This shaft carries a servo motor's rotor at 6000 rpm. Positions are in mm from its rear tip.

- 0 to 29.5: encoder hub, 6 mm bore, clamped by set screws at any angle.
- 34.5 to 42.5: bearing 10 x 26 x 8, k5.
- 50.5 to 107.5: balance ring (14.00 bore, 3 long), rotor sheets (14.08 bore, 51 long), second ring. All slide on from the rear and must end up exactly there. The sheets have a key 2.95 wide that reaches in to radius 5.9.
- 114.1 to 122.1: bearing 12 x 28 x 8, k5, inner ring 17.1 mm outside, locked both ways.
- 123.6 to 130.6: lip seal on 12 mm.
- 130.6 to 153.3: output end, 11 j6, key 4 x 4 x 16 flush with the tip, in a groove 2.5 mm deep, on the same side as the rotor's key; M4 thread in the tip.

Loads: 265 N sideways at 142, but at most 147 N at 6000 rpm, and 4.74 N m. Quantity: 6,000 a year.

All diameters lie on one axis, so the shaft is turned from heat-treated 42CrMo4 bar, and its seats are ground.

It steps up from the rear, 6, 9, 10 and 14 mm, to a 16.5 mm collar. Everything for the rotor slides on from that end and stops at the collar. The collar's other face stops the front bearing and stays under the 17.1 mm inner ring, so it doesn't rub the shield. A groove 1.1 mm wide at 122.1 takes a retaining ring.

The core seat is 14.03 mm: a press for the rings and a glue gap for the sheets. Its keyway floor lies at radius 5.7, above the 10 mm journal, so the cutter runs out without marking the bearing seat. The encoder stub stays plain, for clamping at any angle.

Bending at the front bearing's centre is 265 x 23.9 = 6.3 N m, which is 37 MPa in 12 mm before notch effects.

The model, in build123d:

```python
"""Shaft. Its z = 0 is the rear tip; the constants in _Z are heights in the motor, where that tip lies at 9.5."""

from math import radians, tan
from build123d import *

MOUNT_Z, TIP_Z = 140.1, 162.8
LEAD_IN = 0.5
EDGE_BREAK = 0.3
PITCH = {2: 0.4, 2.5: 0.45, 3: 0.5, 4: 0.7}
DRILL_POINT = 0.3  # length of a 118 degree point, in diameters
FRONT_BEARING, REAR_BEARING = (12, 28, 8, 17.1), (10, 26, 8, 15.1)  # bore, outside, width, outside of the inner ring; L10 is 53,000 h at 6000 rpm with 147 N on the output end
FRONT_BEARING_Z, REAR_BEARING_Z = 123.6, 44
JOURNAL_OVER = 0.004
SHAFT_RING = (11.5, 1.1, 1, 2.1)
SHAFT_END_D, KEY_W, KEY_L, KEYWAY_W, KEYWAY_DEPTH = 11, 4, 16, 3.98, 2.5
TIP_COUNTERSINK = 4.8
TIP_TAP = (4, 10, 13)
COLLAR_D, CORE_SEAT_D, CORE_SEAT_OVER, NECK_D = 16.5, 14, 0.03, 9
STUB_D, STUB_PLAY, STUB_Z, TAIL_Z = 6, 0.015, 40, 9.5  # round, so that the encoder is clamped at any angle
CORE_KEYWAY_W, CORE_KEYWAY_DEPTH = 3, 1.3
STACK_Z = 63
SHEET_T = 0.5
SHEETS = 102
STACK_L = SHEET_T * SHEETS
BALANCE_T = 3
HANGING = (Align.CENTER, Align.CENTER, Align.MAX)


def half_section(points):
    """The half section of a round piece about z, from (radius, z) corners."""
    with BuildSketch(Plane.XZ) as section:
        with BuildLine():
            Polyline(points, close=True)
        make_face()
    return section.sketch


def drilled_hole(d, depth):
    """A blind hole, down from z = 0."""
    with BuildPart() as hole:
        revolve(half_section([(0, 0), (d / 2, 0), (d / 2, -depth), (0, -depth - DRILL_POINT * d)]), Axis.Z)
    return hole.part


def tapped_hole(d, depth, drilled):
    with BuildPart() as hole:
        add(drilled_hole(d - PITCH[d], drilled))
        Cylinder(d / 2, depth, align=HANGING)
    return hole.part


def band(r0, r1, z0, z1):
    return half_section([(r0, z0), (r1, z0), (r1, z1), (r0, z1)])


def stepped(steps):
    """The outline of a shaft from its thin end on: (diameter, where it begins, chamfer) for each step, then where it ends."""
    points, way = [], 1 if steps[-1] > steps[0][1] else -1
    ends = [step[1] for step in steps[1:-1]] + [steps[-1]]
    for (d, start, edge), end in zip(steps[:-1], ends):
        points += [(d / 2 - edge, start - TAIL_Z), (d / 2, start + way * edge - TAIL_Z), (d / 2, end - TAIL_Z)]
    return points


SHAFT_L, COLLAR_Z = TIP_Z - TAIL_Z, STACK_Z + STACK_L + BALANCE_T
SHAFT_FRONT = stepped([(SHAFT_END_D, TIP_Z, LEAD_IN), (FRONT_BEARING[0] + JOURNAL_OVER, MOUNT_Z, EDGE_BREAK),
                       (COLLAR_D, FRONT_BEARING_Z, EDGE_BREAK), COLLAR_Z])
SHAFT_REAR = stepped([(STUB_D - STUB_PLAY, TAIL_Z, LEAD_IN), (NECK_D, STUB_Z, LEAD_IN), (REAR_BEARING[0] + JOURNAL_OVER, REAR_BEARING_Z - LEAD_IN, EDGE_BREAK),
                      (CORE_SEAT_D + CORE_SEAT_OVER, REAR_BEARING_Z + REAR_BEARING[2], LEAD_IN), COLLAR_Z])
CORE_KEYWAY = (REAR_BEARING_Z + REAR_BEARING[2] - CORE_KEYWAY_W - TAIL_Z, STACK_Z + STACK_L - TAIL_Z)  # the cutter's centre, from and to


def key_side(x):
    """A plane x from the shaft's axis on the key's side, with its own x along the shaft."""
    return Plane(origin=(-x, 0, 0), x_dir=(0, 0, 1), z_dir=(-1, 0, 0))


with BuildPart() as shaft:
    revolve(half_section([(0, 0), *SHAFT_REAR, *SHAFT_FRONT[::-1], (0, SHAFT_L)]), Axis.Z)
    groove = FRONT_BEARING_Z + FRONT_BEARING[2] - TAIL_Z
    revolve(band(SHAFT_RING[0] / 2, COLLAR_D / 2, groove, groove + SHAFT_RING[1]), Axis.Z, mode=Mode.SUBTRACT)
    with Locations((0, 0, SHAFT_L)):
        add(tapped_hole(*TIP_TAP), mode=Mode.SUBTRACT)
        Cone(0, TIP_COUNTERSINK / 2, TIP_COUNTERSINK / 2 / tan(radians(30)), align=HANGING, mode=Mode.SUBTRACT)
    with BuildSketch(key_side(SHAFT_END_D / 2 - KEYWAY_DEPTH)):
        with Locations((SHAFT_L, 0)):
            SlotOverall(2 * KEY_L, KEYWAY_W)
    with BuildSketch(key_side(CORE_SEAT_D / 2 - CORE_KEYWAY_DEPTH)):
        with Locations((sum(CORE_KEYWAY) / 2, 0)):
            SlotCenterToCenter(CORE_KEYWAY[1] - CORE_KEYWAY[0], CORE_KEYWAY_W)
    extrude(amount=KEY_W, mode=Mode.SUBTRACT)

result = shaft.part
```
